A belt-bed printer needs a tie that holds its two side rails 330 mm apart, face to face, at each end of the base, and a third that joins the tops of its gantry slopes. The rails are 20 mm slotted profile; base ties join them through corner brackets, and the top one takes an M5 screw in each end, reaching 9.6 mm past the end face. In the base, two horizontal M5 screws cross the tie at mid-height, 138 mm either side of its middle, and each pulls a roller bearing with about 30 N. Plates and brackets must fasten anywhere along it with M3 and M5 screws. One part should serve all three places, 300 a year.

Fixings at any place along the tie call for slots, so I use the same 20 mm profile as the rails, in 6063-T6, sawn to 330 mm. The profile's 4.2 mm core is the tapping size for M5, so each end is simply tapped, 14 mm deep, which leaves room beyond the 9.6 mm of screw.

The roller screws get 5.5 mm cross holes at 138 mm from the middle. They pass through the middle of two opposite slots. These are 6 mm wide, so the drill leaves the slot lips whole and a washer can bear on them.

A 30 N pull acts 27 mm from the end: at most 810 N mm, or about 1 MPa on a section modulus near 740 mm³. Strength decides nothing here. The top tie carries the two holes unused, which is simpler than keeping a second part.

CAD program (CadQuery, mm):

```python
"""Cross member, stood on end: z runs along it from one end face, so its middle is at z = 165. The roller screws' holes run along x, which lies level in the base."""

import cadquery as cq

M5_CLEAR = 5.5
M5_CORE = 4.2
PROFILE = 20
HALF = PROFILE / 2
SLOT, LIP, CHAMBER, CHAMBER_WALL, SLOT_DEPTH = 6, 1.8, 11, 1.6, 6.1
RAIL_VEE = 0.6
END_THREAD = 14
CROSS_LENGTH = 330
RAIL_INNER = CROSS_LENGTH / 2
PULL_Y = 138


def rail(length, vee=RAIL_VEE):
    flank = SLOT_DEPTH - LIP - CHAMBER_WALL
    side = [(SLOT / 2 + vee, HALF), (SLOT / 2, HALF - vee), (SLOT / 2, HALF - LIP), (CHAMBER / 2, HALF - LIP),
            (CHAMBER / 2, HALF - LIP - CHAMBER_WALL), (CHAMBER / 2 - flank, HALF - SLOT_DEPTH)]
    slot = cq.Workplane("XY").polyline(side[::-1] + [(-x, y) for x, y in side]).close().extrude(length)

    part = cq.Workplane("XY").rect(PROFILE, PROFILE).extrude(length).edges("|Z").fillet(1)
    for i in range(4):
        part = part.cut(slot.rotate((0, 0, 0), (0, 0, 1), 90 * i))
    part = part.cut(cq.Workplane("XY").circle(M5_CORE / 2).extrude(length))
    for end in ("<Z", ">Z"):
        part = part.faces(end).workplane(origin=(0, 0, 0)).hole(5, END_THREAD)
    return part


result = (
    rail(CROSS_LENGTH)
    .copyWorkplane(cq.Workplane("YZ", origin=(HALF, 0, RAIL_INNER)))
    .pushPoints([(0, side * PULL_Y) for side in (-1, 1)])
    .hole(M5_CLEAR, PROFILE)
)
```
